Two boards a bed, 1200 a year, carry a double mattress on its lifting platforms, and each must bear a 100 kg person kneeling on a 200 mm patch anywhere. The platform is a frame of 25 mm square tube, its centre line 719 x 1910 mm with corners of 75 mm radius; from its middle, toward the head, cross tubes lie flush with its top at -845, -595, -335, -30, 385 and 800 mm, each with 4.3 mm rivet holes 280 mm either side. At the foot a 38 mm pull strap wraps the tube at its middle. A 16 mm wide catch swings over the tube too, 65 mm to one side or the other, and reaches 3 mm past the tube's centre line. The board rides up with the mattress, so weight counts.

Plywood gives the most bending strength for its weight here, and 9 mm is enough. The widest bay is 415. A knee gives 1000 x (415/4 - 200/8) = 79 Nm, and with 400 mm of width taking part that is 79 000 / 5400 = 15 MPa.

The outline follows the frame's centre line, 719 x 1910 with 75 corners. The board therefore rests on half the tube all round, except at the foot notch, and its edge stays back from the platform's outside, where it could rub on the way down.

A notch 190 wide and 15.5 deep at the foot frees the strap and gives the catch 12.5 mm beyond its tip. It is centred, so the same board serves both platforms although the catch changes sides.

Twelve 5 mm holes take 4 mm blind rivets into the cross tubes. They are wider than the 4.3 holes below, to absorb the scatter of a welded frame. A router cuts everything from faced sheet in one clamping.

CAD program (OpenSCAD, mm):

```openscad
// Deck. It lies on the cross tubes and on half of the frame all round; the notch clears the strap and the catch.

$fn = 96;

HALF_W = 800;
TUBE = 20;
CROSS_L = HALF_W - 2 * TUBE;
RIVET_CLEAR = 5;
FRAME = 25;
FRAME_BEND = 75;
FRAME_GAP = 8;  // between the platform's frame and the bed's fixed rails on either side
FRAME_W = CROSS_L - 2 * FRAME_GAP - FRAME;  // on the tube's centre line
FRAME_L = 1910;
SLAT_YS = [-845, -595, -335, -30, 385, 800];
DECK_T = 9;
DECK_RIVET_X = 280;
DECK_NOTCH = 190;
DECK_RIVETS = [for (y = SLAT_YS, x = [-DECK_RIVET_X, DECK_RIVET_X]) [x, y]];

module rounded_rect(size, r) {
    offset(r = r)
        square([size[0] - 2 * r, size[1] - 2 * r], center = true);
}

module notch() {
    translate([0, -FRAME_L / 2])
        rounded_rect([DECK_NOTCH, FRAME + 6], 7);
}

module deck() {
    linear_extrude(height = DECK_T)
        difference() {
            rounded_rect([FRAME_W, FRAME_L], FRAME_BEND, $fn = 192);
            notch();
            for (p = DECK_RIVETS)
                translate(p)
                    circle(d = RIVET_CLEAR);
        }
}

deck();
```
